In a shallow floor pit, a heavy tailstock rolls on two rails. Under each rail runs a row of beams, two to a row. We build 200 beams a year.

The beams are welded onto steel sleepers 1,923 mm apart. Pads for rail and rack are welded on top and then milled; the underside of the pads lies 150 mm above the sleepers. One kind of pad is 60 mm wide and centred on the beam; the other runs from 35 mm on one side to 95 mm on the other. Outward, the next structure begins 122 mm from the beam's centre. Rail lengths make the row repeat every 3,945.8 mm.

The worst guide block presses down with 8.8 kN anywhere along the beam. Rail sag should stay near 1 mm. The pit is dry but dusty.

Take the worst block midway between two sleepers and ignore the help of rail and pads. The moment is 8.8 × 1.923 / 4 = 4.2 kN m. The gap fixes the height at 150 mm, so width and wall are what I can choose.

A hollow section of 100 × 150 × 5 mm has, with its round corners, a modulus of 96,000 mm³ and sees 44 MPa. It sags by 0.9 mm, and less once the pads are welded on. An open channel would twist under the lopsided rack pad; a closed tube doesn't. The 100 mm width carries the narrow pad with 20 mm on each side for the weld and stays well clear of its neighbour.

It is mild steel, sawn to 3,945 mm, which leaves just under 1 mm at the joint. There are no holes, since everything is welded. Outside edges are broken.

The part in OpenSCAD (millimetres):

```openscad
// Pit beam.

$fn = 96;

RACK_MODULE = 4;
RACK_TEETH = 157;  // of one length of rack, which ends in the middle of a gap; a mating piece sets the pitch across each joint
PAD_L = RACK_TEETH * PI * RACK_MODULE;
SECTION = 2 * PAD_L;
BEAM_L = floor(SECTION);
PIT_BEAM_W = 100;
PIT_BEAM_H = 150;
PIT_BEAM_T = 5;

module rounded_rectangle(length, width, radius) {
    offset(r = radius)
        square([length - 2 * radius, width - 2 * radius], center = true);
}

// A cold-formed tube along x, about the origin.
module hollow_section(width, height, wall, length) {
    rotate([90, 0, 90])
        linear_extrude(height = length, center = true)
            difference() {
                rounded_rectangle(width, height, 2 * wall);
                rounded_rectangle(width - 2 * wall, height - 2 * wall, wall);
            }
}

module pit_beam() {
    hollow_section(PIT_BEAM_W, PIT_BEAM_H, PIT_BEAM_T, BEAM_L);
}

pit_beam();
```
